This part leads process gas from a vacuum gauge's port flange to its sensing capsule, and carries the whole gauge. 3,000 are needed a year.

Distances run from the floor of the flange's socket:
- The flange's socket is 12.8 mm in diameter, with its mouth at 4 mm.
- The capsule's socket is also 12.8 mm in diameter. Its mouth is at 57.5 mm and its floor at 61.5 mm.
- A mounting collar with a 12.8 mm bore sits from 52 to 56 mm.
- The case has a 14 mm hole round the part, which must not touch it.
- Clear passage of at least 8 mm.
- A push on the gauge puts 12.7 N·m of bending on the part at the flange socket's mouth.
- Inside: vacuum, chlorine and NF3, at times 310 kPa absolute. The joints must be leak-tight, with no polymer.
- The capsule end is at 100 °C and the flange near room temperature; little heat may leak along.

Half-inch 316L tube, 12.7 mm outside, slides into the 12.8 mm sockets with 0.05 mm a side, close enough to weld without filler. 316L stands the gases and welds cleanly. I saw the tube from stock and face it to 61.5 mm, so that it reaches both socket floors and sets the distance between flange and capsule.

The wall is 1.6 mm, which leaves a 9.5 mm bore. The section modulus is π(12.7⁴ − 9.5⁴)/(32 × 12.7) = 138 mm³, so 12.7 N·m gives 92 MPa, about half the yield of annealed 316L.

Heat leaks through 56 mm² of steel. Over the 48 mm between collar and flange socket, at 16 W/m·K and 85 K, that is about 1.6 W. A thicker wall would leak more and isn't needed for strength. The bore is electropolished, so that it holds less gas and dirt.

CAD program (build123d, mm):

```python
"""Inlet tube."""

from build123d import *

KF_L = 10
KF_Z = -46
TUBE_D = 12.7
TUBE_WALL = 1.6
SOCKET_L = 4
COLLAR_T = 4
COLLAR_GAP = 1.5
CAN_Z = 10.5
CAN_FLOOR = 1.5
TUBE_BORE = TUBE_D - 2 * TUBE_WALL
COLLAR_Z = CAN_Z + CAN_FLOOR
BASE_Z = COLLAR_Z + COLLAR_T + COLLAR_GAP
TUBE_Z = KF_Z + KF_L - SOCKET_L
TUBE_L = BASE_Z + SOCKET_L - TUBE_Z
UP = (Align.CENTER, Align.CENTER, Align.MIN)


def rod(d, z0, z1, mode=Mode.ADD):
    with Locations((0, 0, z0)):
        Cylinder(d / 2, z1 - z0, align=UP, mode=mode)


def bore(d, z0, z1, at=((0, 0),)):
    with Locations(*at):
        rod(d, z0, z1, Mode.SUBTRACT)


d = TUBE_D
hole = TUBE_BORE
t = TUBE_L

with BuildPart() as p:
    rod(d, 0, t)
    bore(hole, 0, t)

result = p.part
```
